- A small silver dummy wheel, seen at the top centre of a toy robot's black track housing. It doesn't turn.
- Sits on a flat face of the housing, which is ABS, over a moulded ring: 6.2 mm outside at the foot, 6.0 at the top, 2.0 high, 3.8 inside at the foot.
- The ring has a notch 1.3 wide, right through its wall, at the bottom.
- A lip of the housing passes 4.4 mm above the wheel's centre; a raised plate starts 5 mm below it.
- It may stand up to 4.1 mm off the face.
- Must not come off in a child's fingers: it is a small part.
- Indoor use; 400,000 a year.

The wheel is a cap that hides the ring it sits on. It is moulded in ABS, which cements well to a housing of the same plastic and takes paint. Silver is sprayed on the front only; the back is masked, since cement on paint would hold no better than the paint.

An outside diameter of 8.5 stays 0.15 under the lip. The rim is 1.1 thick at its foot and slips over the ring with 0.05 all round, a thin even gap for the cement. The hollow is 2.1 deep over a ring of 2.0, so the rim lands on the face before the ring touches the web.

A rib 1.1 wide inside the rim drops into the notch and keeps the wheel from turning while the cement sets.

The front is dished by 0.9, with a 3.2 mm hub in the middle. The hub ends just below the 4.1 mm high rim, so the rim takes the knocks.

CAD program (CadQuery, mm):

```python
"""Middle wheel face."""

import cadquery as cq

WIDTH = 125
POD_OUTER_FACE = 58.4
MIDDLE_D = 8.5
MIDDLE_DISH = 0.9
TRIM_H = WIDTH / 2 - POD_OUTER_FACE
TRIM_WALL = 1.1
TRIM_TAPER = 0.1
TRIM_KEY = 1.1

MIDDLE = (MIDDLE_D, TRIM_H, MIDDLE_DISH)


def trim_key(d, high, play=0):
    """The rib inside a wheel face, or with play its notch."""
    return cq.Workplane("XY", origin=(0, TRIM_WALL / 2 - d / 2, 0)).box(
        TRIM_KEY + 2 * play, 1.5 * TRIM_WALL + 5 * play, high, centered=(True, False, False)
    )


hub_d = 3.2

d, high, dish = MIDDLE
r, web = d / 2, high - dish
wheel = (
    cq.Workplane("XZ")
    .polyline([
        (0, web - TRIM_WALL),
        (r - TRIM_WALL - TRIM_TAPER, web - TRIM_WALL),
        (r - TRIM_WALL, 0),
        (r, 0),
        (r - 0.08, high - 0.3),
        (r - 0.35, high),
        (r - 1.1, high),
        (r - 1.1 - dish * 0.6, web),
        (hub_d / 2, web),
        (hub_d / 2 - 0.3, web + dish * 0.7),
        (0, web + dish * 0.85),
    ])
    .close()
    .revolve(360, (0, 0, 0), (0, 1, 0))
    .union(trim_key(d, web - TRIM_WALL / 2))
)

result = wheel
```
